This floor carries a rover's battery, electronics and 2 kg of instruments, about 6 kg in all, and closes the body against spray from below; three are made a year. With x from the centreline and y rearward from one datum, it lies on 20 mm rails along x = ±206 and y = -251, -217, 241 and 299, fixed by M5 screws at x = ±170 on the two inner cross rails, while 20 mm posts pass it at x = ±206, y = -190 and 244, with a removable top rail joining each side's two posts above it, and frame bolts with 15 mm washers stand at x = ±15 on the same cross rails and must stay tight when it is lifted off. The cover's foam seal, 8 mm wide, runs round it outside x = ±222, and eleven units on two M4 screws each, placed by the wiring layout, must be removable from above. It also takes a fan bracket on two M4 screws, two cable clips on one each, two boards on four M3 standoffs each, and the battery tray's four M4 studs.

The rails hold the floor all round and across, so 2 mm sheet is enough for 6 kg. In 5052-H32 it weighs about 1.3 kg. It measures 462 × 548 mm: the long edges reach x = ±231 and give the seal an unbroken flat path outside the rails and posts.

The part is flat and full of holes, which suits a laser, and a changed unit costs only a changed drawing. The post openings are 22 mm square, 1 mm clear on each side. They reach 1 mm past the side rail below on either hand, and left open they would let spray in beside the posts and up their slots. So once the deck is down, neutral-cure silicone sealant, which doesn't corrode aluminium, fills each post's four slots at the deck and runs round the post in a bead. The bead is 3 mm high, as the cover lies 4 mm above the deck, and is cut before the deck is lifted. Four 17 mm holes pass the frame bolts and their 15 mm washers, so once the two top rails are off the posts, the deck comes off with all its wiring while the frame below it stays bolted.

The units' holes are 5.4 mm, for self-clinching M4 nuts pressed in from below. No unit then needs a nut held under the deck. Boards on standoffs get 3.4 mm holes, and the battery tray's studs 4.5 mm.

The part in build123d (millimetres):

```python
"""Deck."""

from build123d import *

BOSS_GAP = 0.5
LEAD_IN = 5
SPINE = 50
SPINE_Z = 215
BOW_T = 5
BOW_Y = {-1: -217, 1: 241}
BOW_SCREW = 15
RAIL = 20
RAIL_Z = SPINE_Z + SPINE / 2 + BOW_T + RAIL / 2
RAIL_X = 206
POST_Y = (-190, 244)
DECK_Z, DECK_T, DECK_HALF, DECK_Y, DECK_SCREWS = RAIL_Z + RAIL / 2, 2, 231, (-250, 298), (-170, 170)
SEAT_X = RAIL_X + RAIL / 2 + BOSS_GAP
LEDGE_X = SEAT_X + LEAD_IN
BATTERY_Y = -148
TRAY_STUDS = (160, 50)
UNITS = {  # places (x, y, turn), then the case's length, width and height
    "Motor controller": ([(-177, -125, 90), (177, -125, 90)], (75, 70, 20)),
    "Brake relay": ([(-165, -35, 90), (165, -35, 90)], (52, 35, 36)),
    "Contactor": ([(48, -78, 0)], (54, 40, 58)),
    "Bus block": ([(-48, -78, 0)], (80, 34, 22)),
    "Main fuse": ([(55, -34, 0)], (60, 26, 20)),
    "Shell connector": ([(-52, -34, 0)], (70, 32, 25)),
    "Supply fuse": ([(55, 0, 0)], (44, 20, 20)),
    "Charge fuse": ([(-52, 2, 0)], (44, 20, 20)),
    "Converter": ([(-125, 70, 90)], (74, 74, 32)),
    "Router": ([(-115, 205, 0)], (83, 74, 25)),
    "Satellite receiver": ([(65, 215, 0)], (60, 45, 16)),
    "Radio relay": ([(150, 185, 0)], (65, 45, 25)),
    "USB hub": ([(0, 138, 0)], (104, 28, 12)),
}
ON_PADS = ("Router", "Satellite receiver", "Radio relay", "USB hub")
UNIT_PAD = (20, 25, 3)
EAR_L = 12
LOOM_LANE = 116
LOOM_MOUTH = -50
LOOM_TAIL = 16
LOOM_GRIP = 20
LOOM_END = LOOM_GRIP + LOOM_TAIL  # from the mouth to the end of either half
CLIP_Y = LOOM_MOUTH + LOOM_END - LOOM_TAIL / 2
BOARD_AT = (0, 65)
BOARD_HOLES = (100, 80)
COMPUTER_AT = (150, 60)
COMPUTER_HOLES = (58, 86)
FAN_GAP = 1.5
FAN_Y = 27
FAN_FOOT_HOLES = (32, 20)
FAN_AT = (FAN_GAP - LEDGE_X, FAN_Y)
CLINCH_SHANK = (5.4, 0.9)
CLEAR = {3: 3.4, 4: 4.5, 5: 5.5, 6: 6.6}
SIDES = (-1, 1)


def grid(a, b):
    return [(i * a / 2, j * b / 2) for i in SIDES for j in SIDES]


def unit_places(name):
    lift = UNIT_PAD[2] if name in ON_PADS else 0
    return [Pos(x, y, DECK_Z + DECK_T + lift) * Rot(0, 0, turn) for x, y, turn in UNITS[name][0]]


def unit_screws(name):
    return [(s * (UNITS[name][1][0] + EAR_L) / 2, 0) for s in SIDES]


def shifted(centre, points):
    return [(centre[0] + x, centre[1] + y) for x, y in points]


UNIT_HOLES = [tuple((place * Pos(*p)).position)[:2] for name in UNITS if name not in ON_PADS for place in unit_places(name) for p in unit_screws(name)]
STANDOFF_HOLES = shifted(BOARD_AT, grid(*BOARD_HOLES)) + shifted(COMPUTER_AT, grid(*COMPUTER_HOLES))
BATTERY_HOLES = shifted((0, BATTERY_Y), grid(*TRAY_STUDS))
FAN_DECK_HOLES = shifted(FAN_AT, [(FAN_FOOT_HOLES[0], s * FAN_FOOT_HOLES[1]) for s in SIDES])
DECK_HOLES = [(x, y) for x in DECK_SCREWS for y in BOW_Y.values()]
FRAME_BOLTS = [(s * BOW_SCREW, y) for s in SIDES for y in BOW_Y.values()]
CLIP_SCREW = 14.5
CLIP_HOLES = [(side * (LOOM_LANE + CLIP_SCREW), CLIP_Y) for side in SIDES]
CLINCH_HOLES = UNIT_HOLES + FAN_DECK_HOLES + CLIP_HOLES

with BuildPart() as deck:
    with BuildSketch():
        with Locations((0, sum(DECK_Y) / 2)):
            RectangleRounded(2 * DECK_HALF, DECK_Y[1] - DECK_Y[0], 3)
        with Locations(*[(s * RAIL_X, y) for s in SIDES for y in POST_Y]):
            RectangleRounded(RAIL + 2, RAIL + 2, 2, mode=Mode.SUBTRACT)  # silicone sealant closes these round the posts, and fills the posts' slots
        for d, holes in ((CLEAR[3], STANDOFF_HOLES), (CLEAR[4], BATTERY_HOLES), (CLINCH_SHANK[0], CLINCH_HOLES), (CLEAR[5], DECK_HOLES), (17, FRAME_BOLTS)):
            with Locations(*holes):
                Circle(d / 2, mode=Mode.SUBTRACT)
    extrude(amount=DECK_T)

result = deck.part
```
